A centrifugal fan in a motor's rear end draws air through a flat wall. This piece leads the air into the turning wheel and keeps it from leaking back.
- Datum: the wall's rear face, z toward the fan.
- Wall: a 150 mm opening, and four M4 threads on a 170 mm circle, at 0, 90, 180 and 270 degrees. A cable grommet leaves a circle of 198 mm free.
- Wheel: its eye is 132 mm inside and begins at z = 9. It turns at 2,800 rpm and may never touch.
- The air is warm and carries coolant mist. The material must not feed a flame.
- Screws must stay tight through years of vibration.

Air that meets a sharp edge breaks away and starves the blades, so the inlet is a bell: a 10 mm radius leads into a 122 mm throat. Such a shape, 2.5 mm thick throughout, is injection moulded in unfilled flame-retardant PBT.

The throat reaches 12 mm back, 3 mm into the wheel's eye. With 127 mm outside at its tip it leaves 2.5 mm all round, and 2.3 mm at the wheel's front edge, where the taper is wider: enough for a wheel that shakes a little. There the ring-shaped gap is about 8% of the throat's area, and air leaking through it must turn back on itself.

A 184 mm flange covers the wall's opening and the screw circle, and stays clear of the grommet. Plastic creeps under a screw's head, so the four holes are 5.9 mm wide and take pressed-in steel sleeves of 6 mm. The screws then clamp steel.

The coolant mist decides the plastic. A 6 mm sleeve stretches the rim of a 5.9 mm hole by up to 1.7%, and PC-ABS wetted with coolant can crack in time at well under 1%. A cracked flange can come loose and touch the wheel. PBT resists such cracking, and it is unfilled because with glass fibre it would break at little more than that stretch. PBT shrinks by nearly 2% in moulding, PC-ABS by about 0.6%: from a mould cut for PC-ABS, the screw circle would come out some 2 mm too small for the threads. So the mould is cut for PBT, and the model below has the finished piece's sizes.

The part in CadQuery (millimetres):

```python
"""Inlet cone. A bell mouth that leads the air into the impeller's eye."""
# Unfilled flame-retardant PBT; sizes are the finished piece's, and the mould adds the shrinkage

import cadquery as cq

INLET_FLANGE = 184
INLET_CIRCLE = 170
INLET_THROAT = 122
INLET_HIGH = 12
INLET_WALL = 2.5
LIMITER = {4: (4.3, 6), 5: (5.3, 7)}  # steel sleeves that take the screws' force off the plastic
LIMITER_GRIP = 0.1  # over their knurl, which isn't drawn


r, w, bell = INLET_THROAT / 2, INLET_WALL, 10
cone = (
    cq.Workplane("XZ")
    .polyline([
        (INLET_FLANGE / 2, 0),
        (INLET_FLANGE / 2 - 0.1, w),
        (r + w + 0.7, w),
        (r + w, INLET_HIGH),
        (r, INLET_HIGH),
        (r + 0.8, 0),
    ])
    .close()
    .revolve(360, (0, 0), (0, 1))
    # the bell's outside, then its mouth
    .edges(cq.selectors.RadiusNthSelector(3)).fillet(bell - w)
    .faces("<Z").edges(cq.selectors.RadiusNthSelector(0)).fillet(bell)
)
limiters = (
    cq.Workplane("XY")
    .polarArray(INLET_CIRCLE / 2, 0, 360, 4)
    .circle((LIMITER[4][1] - LIMITER_GRIP) / 2)
    .extrude(w)
)

result = cone.cut(limiters)
```
